On a robot's mast, a camera head of roughly 1 kg nods on two upright arms, and this plate joins the arms to the head. From the tilt axis, the arms' tops are 38 mm up and the head's underside is 49 mm up. The arms are 9 mm thick, centred 33.5 mm to each side, with two M4 threads in each at 7 mm ahead and behind; the head has four M4 threads, 31 mm ahead and behind and 20 to each side. At full tilt the head's weight brings about 1 N m, outdoors, and the yearly number is 50.

The neighbours set the plate's thickness at 11 mm. Its job is to tie the arms square to each other, because the load of 1 N m is slight. I mill it from 6061-T6, with both faces true.

The outline is 74 x 78 mm with 10 mm corners. It covers both arms and leaves 6 mm from the head's screw centres to the edge.

The two sets of screws go in from opposite sides. Those into the arms come from above, and their heads are sunk by 6 mm, so they lie below the surface and the head sits flat. The remaining 5 mm is clamped. Those into the head come from below through plain 4.5 mm holes, between the arms, where a key still reaches them. The head can thus be taken off while the yoke stays on its axis.

The part in build123d (millimetres):

```python
"""Yoke plate."""

from build123d import *

X, Y, Z = Vector(1, 0, 0), Vector(0, 1, 0), Vector(0, 0, 1)


def grid(us, vs):
    return [(u, v) for u in us for v in vs]


def corners(u, v, about=(0, 0)):
    return grid((about[0] - u, about[0] + u), (about[1] - v, about[1] + v))


CLEAR = {2: 2.4, 3: 3.4, 4: 4.5, 5: 5.5, 6: 6.6, 8: 9}
HEAD = {2: 3.8, 3: 5.5, 4: 7, 5: 8.5, 6: 10, 8: 13}
TILT_Z = 718
YOKE_Y = (29, 38)
YOKE_TOP = 38
HEAD_Z = 810
HEAD_H = 86
HEAD_FEET = corners(31, 20)
YOKE_BOLTS = corners(7, sum(YOKE_Y) / 2)


def rect(u0, u1, v0, v1, r=0):
    with BuildSketch() as s, Locations(((u0 + u1) / 2, (v0 + v1) / 2)):
        RectangleRounded(abs(u1 - u0), abs(v1 - v0), r) if r else Rectangle(abs(u1 - u0), abs(v1 - v0))
    return s.sketch


def panel(w, h, r=0, at=(0, 0)):
    return rect(at[0] - w / 2, at[0] + w / 2, at[1] - h / 2, at[1] + h / 2, r)


def discs(d, points=((0, 0),)):
    with BuildSketch() as s, Locations(*points):
        Circle(d / 2)
    return s.sketch


def pad(sketch, a, b, axis=Z, mode=Mode.ADD):
    """Extrudes from a to b along an axis. Sketches lie in (y, z) for X, (x, z) for Y and (x, y) for Z."""
    plane = Plane.YZ if axis.X else Plane.XZ if axis.Y else Plane.XY
    sketches = sketch if isinstance(sketch, list) else [sketch]
    extrude([Pos(axis * min(a, b)) * (plane * f) for s in sketches for f in s.faces()], abs(b - a), dir=axis, mode=mode)


def on_z(z, points):
    return [(x, y, z) for x, y in points]


def facing(at, out):
    """The place at a point whose z looks along out; its x stays the frame's x."""
    return Location(Plane(at, x_dir=Y if abs(out.X) > 0.99 else X - out * out.X, z_dir=out))


def drilled(d, points, out, depth):
    with Locations(*(facing(p, out) for p in points)):
        Cylinder(d / 2, depth, align=(Align.CENTER, Align.CENTER, Align.MAX), mode=Mode.SUBTRACT)


def counterbored(d, points, out, depth, sunk):
    drilled(CLEAR[d], points, out, depth)
    drilled(HEAD[d] + (1 if d > 2 else 0.4), points, out, sunk)


top = HEAD_Z - HEAD_H / 2 - TILT_Z
with BuildPart() as p:
    pad(panel(74, 2 * YOKE_Y[1] + 2, 10) - discs(CLEAR[4], HEAD_FEET), YOKE_TOP, top)
    counterbored(4, on_z(top, YOKE_BOLTS), Z, top - YOKE_TOP, 6)

result = p.part
```
